A navigation sensor rides on a steel tube above a cart's cabinet, and this piece joins the tube to the roof.

Datum is the tube's axis at roof level, x along the cart. The tube is 70 mm outside with a 3 mm wall, and is welded on top of your part. Under the roof sheet lies a thick pad with M8 threads at x ±35, y ±52. The sensor's cable comes up on the axis through a rubber grommet, 29 across, that stands 2 mm above the roof. A cover goes over everything afterwards and leaves x ±60.

The sensor is light, but people grab masts: allow 200 N in any direction, 700 mm up. If the foot bends, the sensor's beam tilts and the cart loses its position. We need 40 a year, for dry halls.

A grabbed mast brings 200 x 0.7 = 140 N m. Its worst direction is along x, where the screws are closer together. Tipping over the plate's edge, each of the two far screws then pulls with about 800 N.

I use a flat S235 plate, 100 x 140 x 8 mm. Between tube and screw there is a lever of 28 mm; over a 50 mm wide strip that bends the plate to about 42 MPa. It stays well within the elastic range, so the beam comes back to level.

The plate reaches 15 and 18 mm past the screws' centres and keeps 10 mm from the cover. Four 9 mm holes take M8 screws, whose heads stay about 21 mm from the tube, with space for the weld and a key. A 34 mm hole in the middle clears the grommet and stays inside the tube's wall.

It is laser cut, welded to the tube and coated.

The model, in FreeCAD:

```python
"""Mast foot."""

import FreeCAD as App
import Part
from FreeCAD import Vector

Z = Vector(0, 0, 1)
CLEAR = {3: 3.4, 4: 4.5, 5: 5.5, 6: 6.6, 8: 9, 10: 11, 12: 13.5}  # screw holes, ISO 273 medium
MAST_FOOT = (100, 140)
MAST_FOOT_T = 8
MAST_BOLTS = [(x, y) for x in (-35, 35) for y in (-52, 52)]
GROMMET_CLEAR = 34


def on_z(points, z):
    return [Vector(x, y, z) for x, y in points]


def rods(d, points, axis, length):
    """Round bars that start at points and run along axis."""
    return [Part.makeCylinder(d / 2, length, p, axis) for p in points]


w, h = MAST_FOOT
foot = Part.makeBox(w, h, MAST_FOOT_T, Vector(-w / 2, -h / 2, 0))
corners = [e for e in foot.Edges if e.BoundBox.ZLength > MAST_FOOT_T / 2]
foot = foot.makeFillet(12, corners)
foot = foot.cut(rods(GROMMET_CLEAR, [Vector(0, 0, 0)], Z, MAST_FOOT_T))
foot = foot.cut(rods(CLEAR[8], on_z(MAST_BOLTS, 0), Z, MAST_FOOT_T))

result = foot.removeSplitter()
Part.show(result)
```
